We need 2,000 a year of the bolt that holds an aluminium air piston on its steel shank. The head has a round seat in the piston, 8 mm across and 4.7 deep, and must stay below the piston's face. Under the seat come a 2.3 mm web with a 5.5 mm clearance hole, and then the shank's M5 thread, 8 mm deep. Air at 0.6 MPa acts on alternate sides of the piston and pulls on the joint with up to 686 N, 60 times a minute. No air may leak past the bolt from one side to the other. It is tightened from the head's side and has to come out again for service.

A plain stock screw has no groove for a seal, so the bolt is turned from stainless 303, which cuts freely and needs only passivating.

The head is 7.9 mm across and 4.5 high, 0.2 mm below the piston's face. Its groove is 6.4 mm at the floor and 1.3 wide, for a 6 × 1 mm O-ring. The seat leaves the cord 0.8 mm, a squeeze of 20%.

The bolt is 9 mm long under the head, so 6.7 mm reaches into the shank. Tightened to 2.2 N m it clamps with about 2,200 N, three times the pull. On the head's bearing ring, 18 mm², that is about 120 MPa, which the aluminium can take.

The socket is a 4 mm hexagon 2.5 deep, broached over a 4.1 mm pilot. Its corners leave 0.9 mm to the O-ring groove.

The part in build123d (millimetres):

```python
"""Piston bolt. z = 0 is the face under the head, and the thread points down. An O-ring in the head parts the two air chambers."""

import math
from build123d import *

EDGE = 0.3  # broken edges and lead-ins
DRILL_POINT = 140
HEAD_SEAT_D = 8
HEAD_SEAT_DEPTH = 4.7  # sinks the bolt's head under the piston's face
BOLT_D, BOLT_L = 5, 9
BOLT_HEAD_D, BOLT_HEAD_H = HEAD_SEAT_D - 0.1, HEAD_SEAT_DEPTH - 0.2
BOLT_TIP = 0.6
BOLT_KEY, BOLT_KEY_DEPTH = 4, 2.5  # hexagon socket
BOLT_PILOT_D, BOLT_PILOT_DEPTH = 4.1, 3
BOLT_GROOVE_D, BOLT_GROOVE_W, BOLT_GROOVE_Z = 6.4, 1.3, 1


def half_section(*points):
    """A closed outline of (radius, height) points, to revolve about Z."""
    with BuildSketch(Plane.XZ) as section:
        with BuildLine():
            Polyline(*points, close=True)
        make_face()
    return section.sketch


def point_length(d):
    return d / 2 / math.tan(math.radians(DRILL_POINT / 2))


head, groove_end = BOLT_HEAD_D / 2, BOLT_GROOVE_Z + BOLT_GROOVE_W
with BuildPart() as bolt:
    revolve(half_section(
        (0, -BOLT_L), (BOLT_D / 2 - BOLT_TIP, -BOLT_L), (BOLT_D / 2, BOLT_TIP - BOLT_L), (BOLT_D / 2, 0), (head - EDGE, 0), (head, EDGE),
        (head, BOLT_GROOVE_Z), (BOLT_GROOVE_D / 2, BOLT_GROOVE_Z), (BOLT_GROOVE_D / 2, groove_end), (head, groove_end),
        (head, BOLT_HEAD_H - EDGE), (head - EDGE, BOLT_HEAD_H), (0, BOLT_HEAD_H)), Axis.Z)
    pilot_z = BOLT_HEAD_H - BOLT_PILOT_DEPTH
    revolve(half_section((0, BOLT_HEAD_H), (BOLT_PILOT_D / 2, BOLT_HEAD_H), (BOLT_PILOT_D / 2, pilot_z), (0, pilot_z - point_length(BOLT_PILOT_D))),
            Axis.Z, mode=Mode.SUBTRACT)
    with BuildSketch(Plane.XY.offset(BOLT_HEAD_H)):
        RegularPolygon(BOLT_KEY / 2, 6, major_radius=False)
    extrude(amount=-BOLT_KEY_DEPTH, mode=Mode.SUBTRACT)

result = bolt.part
```
